- Lets a child see into the dust bin through the lid of a toy. Smoked, clear enough to show foam beads.
- Datum: middle of the window's front edge, X forward; depths from the lid's top face.
- Lid recess: 0.15 mm outside a D with arcs R300 to bearing ±5°, R10.5 to ±115°, R34 to ±160°, then R45.5. Its seat is 1.3 mm deep, and the opening lies 1.6 mm inside the D.
- Four lugs at (-0.9, ±23.0) facing ±4.4° and (-29.2, ±23.9) facing ±144°. Each has a slot 7 mm wide, outer face 0.15 mm outside the D, with a catching edge 5.7 mm deep.
- Two fixed pins end 0.5 mm below the seat, at (-22.7, ±12.9).
- Fitted once by hand, without tools or glue; never removed.
- 133 N may be pressed on it.
- Yearly need: 100,000.

The short lugs settle the material. A clip has only 4.4 mm from the plate to its catch and must give 0.4 mm to pass the slot's face. At 1.2 mm thick that strains it by 1.5 × 1.2 × 0.4/4.4² = 3.7 %. Polycarbonate stands this once, at assembly; acrylic would crack. It also moulds clear, with the smoke tint in the granules.

The plate is 1.5 mm thick and follows the D, so it stands 0.2 mm above the lid, with its upper edge rounded by 0.5 mm. Four clips, 6 mm wide, hang from its edge where the lugs are. Their barbs reach out 0.55 mm and have flat upper faces, since nobody needs to open them again.

A press in the middle bends the plate until it rests on the two pins, after 0.5 mm. Whether it bears the full 133 N is to be tested.

The part in FreeCAD (millimetres):

```python
"""Window, in the toy's coordinates: the middle of its front edge lies at x = -20.4, y = 0, and the lid's top face at z = 54."""

import math

import FreeCAD as App
import Part
from FreeCAD import Vector

DRAFT, FINE_DRAFT, SHUT_OFF = 1, 0.6, 3  # the last where the mould's steel shuts on steel
WINDOW = (-20.4, ((300, 5), (10.5, 115), (34, 160)))
WINDOW_T = 1.5
WINDOW_Z = 52.7
CLIP_ANGLES, CLIP_W, CLIP_T, CLIP_BARB, CLIP_CATCH_Z = (4.4, -4.4, 144, -144), 6, 1.1, 0.55, 48.3


def way(angle, length=1):
    return Vector(math.cos(math.radians(angle)), math.sin(math.radians(angle)), 0) * length


def lean(height, draft=DRAFT):
    return height * math.tan(math.radians(draft))


def polygon(points):
    return Part.Face(Part.makePolygon(points + points[:1]))


def arcs_of(outline):
    """Centre, radius and the normal's first and last bearing for each arc of a D outline's left half."""
    front, bends = outline
    point, first, arcs = Vector(front, 0, 0), 0, []
    for radius, last in (*bends, (None, 180)):
        radius = radius or point.y / way(first).y
        centre = point - way(first, radius)
        arcs.append((centre, radius, first, last))
        point, first = centre + way(last, radius), last
    return arcs


def arc(centre, radius, first, last):
    return Part.Arc(*[centre + way(angle, radius) for angle in (first, (first + last) / 2, last)]).toShape()


def d_shape(outline):
    nose, *sides, tail = arcs_of(outline)
    edges = [arc(nose[0], nose[1], -nose[3], nose[3])]
    edges += [arc(*side) for side in sides]
    edges.append(arc(tail[0], tail[1], tail[2], 360 - tail[2]))
    for centre, radius, first, last in reversed(sides):
        edges.append(arc(Vector(centre.x, -centre.y, 0), radius, -last, -first))
    return Part.Face(Part.Wire(edges))


def on_edge(outline, angle):
    """The place on a D outline whose outward normal, its X, has that bearing."""
    centre, radius = next(arc[:2] for arc in arcs_of(outline) if abs(angle) <= arc[3])
    point = centre + way(abs(angle), radius)
    return App.Placement(Vector(point.x, math.copysign(point.y, angle), 0), App.Rotation(Vector(0, 0, 1), angle))


def barb_back(root, catch, barb):
    """A snap hook's outer face (x, z), from its root down to the barb."""
    return [(0.02, root), (0.02 + lean(root - catch, FINE_DRAFT), catch), (barb, catch)]


def hook(back, width, thickness):
    """A snap hook that hangs down, with its barb toward +X."""
    root, (barb, point) = back[0][1], back[-1]
    tip = point - 2.2
    corners = [(-thickness - lean(root - tip), root), *back, (barb, point - 0.4), (0, tip), (0.1 - thickness, tip)]
    profile = polygon([Vector(x, -width, z) for x, z in corners])

    # The sides narrow toward the tip
    length = 4 * thickness + 2
    top, bottom = width / 2, width / 2 - lean(root - tip, SHUT_OFF)
    sides = polygon([Vector(-length / 2, y, z) for y, z in ((-top, root), (top, root), (bottom, tip), (-bottom, tip))])
    return profile.extrude(Vector(0, 2 * width, 0)).common(sides.extrude(Vector(length, 0, 0)))


CLIPS = [on_edge(WINDOW, angle) for angle in CLIP_ANGLES]
CLIP_BACK = barb_back(WINDOW_Z + 0.4, CLIP_CATCH_Z - 0.05, CLIP_BARB)


def make_window():
    clip = hook(CLIP_BACK, CLIP_W, CLIP_T)
    window = d_shape(WINDOW).translated(Vector(0, 0, WINDOW_Z)).extrude(Vector(0, 0, WINDOW_T))
    top_edges = [e for e in window.Edges if e.CenterOfMass.z > WINDOW_Z + WINDOW_T - 0.01]
    window = window.makeFillet(0.5, top_edges)
    return window.fuse([clip.transformed(place.toMatrix()) for place in CLIPS]).removeSplitter()


result = make_window()
Part.show(result)
```
